An 8 kg battery pack is pushed by hand into a painted steel tunnel, several times a day, on a dusty building site. Two runners carry it; 80 are needed a year.

- Datum: the tunnel's end wall, where the pack stops. The floor runs from there to the mouth, at 449.5 mm.
- The pack is 400 mm long and 170 mm wide, with a flat steel underside that must ride 5 mm above the floor. The runners lie 60 mm to each side of the middle.
- M4 threads lie under the floor at 31.5, 236.5 and 390.5 mm, on each runner's centre line.
- The mouth's sill stands 0.5 mm above the floor. The pack arrives there tilted and must not catch.
- One person should move the pack with one hand.

Steel on painted steel would soon wear through the coating. Acetal slides dry: at a friction of 0.25 the 8 kg pack needs about 20 N. It is sold as flat bar, so each strip is only sawn, drilled and countersunk.

The section is 20 x 5 mm. The 5 mm sets the pack's height and lifts it 4.5 mm over the sill. The strip runs 438 mm, almost to the mouth, and ends there in a 30 degree ramp that picks up a tilted pack.

Three countersinks, 10 mm wide at the top, let the M4 heads sit about 0.5 mm below the surface, out of the pack's way. They are 2.75 mm deep, which leaves 2.25 mm of plastic under the cone.

The part in build123d (millimetres):

```python
"""Slide strip.

x runs toward the mouth, and the end wall's face, where the pack stops, is at x = 11.5.
z is up from the tunnel's floor; y = 0 is the strip's centre line.
"""

from functools import cache
from math import radians, tan
from build123d import *

CLEAR = {2.5: 2.9, 3: 3.4, 4: 4.5, 5: 5.5, 6: 6.6, 8: 9, 10: 10.2}
TAIL_X = 465
CROSS_MEMBERS = ((30, 1), (261, -1), (389, 1))
CROSS_SCREW = 13
TUNNEL_X = 10
STRIP_T = 5
STRIP_RAMP = 60
STRIP_X = (TUNNEL_X + 12, TAIL_X - 9)


def side_view(y=0):
    """Sketch plane in x and z; it faces -y."""
    return Plane.XZ.offset(-y)


def outline(plane, corners, r=0):
    """A polygon sketch; r rounds every corner, a third number one corner."""
    points = [c[:2] for c in corners]
    area = sum(a[0] * b[1] - a[1] * b[0] for a, b in zip(points, points[1:] + points[:1]))
    with BuildSketch(plane) as sketch:
        Polygon(*(points if area > 0 else points[::-1]), align=None)
        if r:
            fillet(sketch.vertices(), r)
        for u, v, radius in (c for c in corners if len(c) == 3):
            fillet(sketch.vertices().sort_by_distance((u, v, 0))[0], radius)
    return sketch.sketch


def pad(plane, corners, depth, r=0, mode=Mode.ADD):
    extrude(outline(plane, corners, r), depth, dir=plane.z_dir, mode=mode)


@cache
def make_slide_strip():
    ramp = STRIP_T / 2 * tan(radians(STRIP_RAMP))
    with BuildPart() as piece:
        pad(side_view(10), [(STRIP_X[0], 0), (STRIP_X[1] + ramp, 0), (STRIP_X[1] - ramp, STRIP_T), (STRIP_X[0], STRIP_T)], 20)
        with Locations(*[(x + way * CROSS_SCREW, 0, STRIP_T) for x, way in CROSS_MEMBERS]):
            CounterSinkHole(CLEAR[4] / 2, 5, counter_sink_angle=90)
    return piece.part


result = make_slide_strip()
```
